A truck's upright drive motor turns ±90° with its wheel. Its thick leads must be held exactly on the turning axis above it, so that steering only twists them.

Datum: the turning axis and the top of the brake on the motor.

- Brake: 128 mm across, held by three M6 screws on a 112 mm circle, 120° apart. Longer screws can be used.
- A speed encoder sits on the brake, 26 mm high. With its two ears it reaches 40 mm from the axis, and its lead leaves at the top.
- The leads are held by a block clamp with its middle 112 mm up. Its flat back stands 18 mm from the axis, is 50 mm wide and 30 mm high, and has two M6 screws 33 mm apart, side by side.
- The leads may pull with 100 N, square to the clamp's back.
- Indoor use; 150 a year.

The brake's own screws are the nearest firm place that turns with the motor, so the bracket starts as a ring under their heads. Its 84 mm bore passes the encoder's ears, and the encoder can stay on the brake.

From the ring an arm rises outside the encoder, with its outer face 76 mm from the axis. Above the encoder it leans in at 45° and ends upright behind the clamp, with two 6.6 mm holes. Ring and arm are one piece of 4 mm S235, laser-cut, bent three times with 5 mm inside radii, and zinc-plated.

The arm is 54 mm wide, a little more than the clamp. A pull of 100 N at 112 mm gives 11.2 N m at its foot. On 54 × 4² / 6 = 144 mm³ that is 78 MPa, about a third of the steel's yield.

CAD program (FreeCAD, mm):

```python
"""Lead bracket. A ring under the brake's screws, on z = 0; its arm leans in over the encoder and holds a clamp on the steering axis."""

import math
import FreeCAD as App
import Part
from FreeCAD import Vector

CLEAR = {3: 3.4, 4: 4.5, 5: 5.5, 6: 6.6, 8: 9.0, 10: 11.0, 12: 13.5, 16: 17.5}  # ISO 273 medium
DECK_Z = 247
DECK_T = 15
DECK_TOP = DECK_Z + DECK_T
PLATE_T = 20
PLATE_TOP = DECK_TOP + PLATE_T
SEAT_DEPTH = 2
SEAT_Z = PLATE_TOP - SEAT_DEPTH
SLEW_H = 35
GEAR_Z = SEAT_Z + SLEW_H
GEAR_H = 26
GEAR_TOP = GEAR_Z + GEAR_H
MOTOR_H = 277
BRAKE_D = 128
BRAKE_H = 48.4
BRAKE_PCD = 112
MOTOR_CLAMP_Z = 778
LEAD_BRACKET_T, LEAD_BRACKET_W, LEAD_BRACKET_BORE, LEAD_BRACKET_X, LEAD_BRACKET_RISE = 4, 54, 84, 76, 34
MOTOR_TOP = GEAR_TOP + MOTOR_H
CLAMP_W = 30
CLAMP_HALF = 18
CLAMP_HOLES = 33


def outline(corners, y=0):
    """A face through corners (x, z) at y, rounded where one is (x, z, radius)."""
    points = [Vector(corner[0], y, corner[1]) for corner in corners]
    bends = []
    for k, corner in enumerate(corners):
        point = points[k]
        if len(corner) > 2:
            radius = corner[2]
            before = (points[k - 1] - point).normalize()
            after = (points[(k + 1) % len(points)] - point).normalize()
            half = before.getAngle(after) / 2
            start = point + before * (radius / math.tan(half))
            middle = point + (before + after).normalize() * (radius / math.sin(half) - radius)
            end = point + after * (radius / math.tan(half))
            bends.append((start, middle, end))
        else:
            bends.append((point,))
    edges = []
    for bend, following in zip(bends, [*bends[1:], bends[0]]):
        if len(bend) > 1:
            edges.append(Part.Arc(*bend).toShape())
        edges.append(Part.LineSegment(bend[-1], following[0]).toShape())
    return Part.Face(Part.Wire(edges))


def beside(line, offset):
    """The line moved to its left by offset; bend radii follow."""
    ways = [(Vector(*b[:2]) - Vector(*a[:2])).normalize() for a, b in zip(line, line[1:])]
    moved = []
    for corner, before, after in zip(line, [ways[0], *ways], [*ways, ways[-1]]):
        middle = before + after
        point = Vector(*corner[:2]) + Vector(-middle.y, middle.x) * (offset / (1 + before.dot(after)))
        moved.append((point.x, point.y, *[radius - math.copysign(1, before.cross(after).z) * offset for radius in corner[2:]]))
    return moved


def sheet_section(line, thickness, y=0):
    """The section of bent sheet that lies to the left of a line."""
    return outline([*line, *reversed(beside(line, thickness))], y)


def polar(radius, angle, centre=(0, 0)):
    return centre[0] + radius * math.cos(math.radians(angle)), centre[1] + radius * math.sin(math.radians(angle))


def ring_of(pcd, count, first=0, centre=(0, 0)):
    return [polar(pcd / 2, first + 360 * k / count, centre) for k in range(count)]


SIDES = (-1, 1)
UP = Vector(0, 0, 1)
AFT = Vector(1, 0, 0)


def rods(points, way, diameter, length):
    """Round rods that stand on points."""
    return [Part.makeCylinder(diameter / 2, length, Vector(*point), way) for point in points]


BRAKE_SCREWS = ring_of(BRAKE_PCD, 3, 60)
BRAKE_TOP = MOTOR_TOP + BRAKE_H

bend, clamp, back = 1.25 * LEAD_BRACKET_T, MOTOR_CLAMP_Z - BRAKE_TOP, CLAMP_HALF + LEAD_BRACKET_T
line = [(0, 0), (LEAD_BRACKET_X, 0, bend + LEAD_BRACKET_T), (LEAD_BRACKET_X, LEAD_BRACKET_RISE, bend + LEAD_BRACKET_T), (back, LEAD_BRACKET_RISE + LEAD_BRACKET_X - back, bend), (back, clamp + CLAMP_W / 2)]
bracket = sheet_section(line, LEAD_BRACKET_T, -LEAD_BRACKET_W / 2).extrude(Vector(0, LEAD_BRACKET_W, 0))
bracket = bracket.fuse(rods([(0, 0)], UP, BRAKE_D + 2, LEAD_BRACKET_T)).removeSplitter()
bracket = bracket.cut([
    *rods([(0, 0)], UP, LEAD_BRACKET_BORE, LEAD_BRACKET_T),
    *rods(BRAKE_SCREWS, UP, CLEAR[6], LEAD_BRACKET_T),
    *rods([(CLAMP_HALF, s * CLAMP_HOLES / 2, clamp) for s in SIDES], AFT, CLEAR[6], LEAD_BRACKET_T),
])

result = bracket.removeSplitter()
Part.show(result)
```
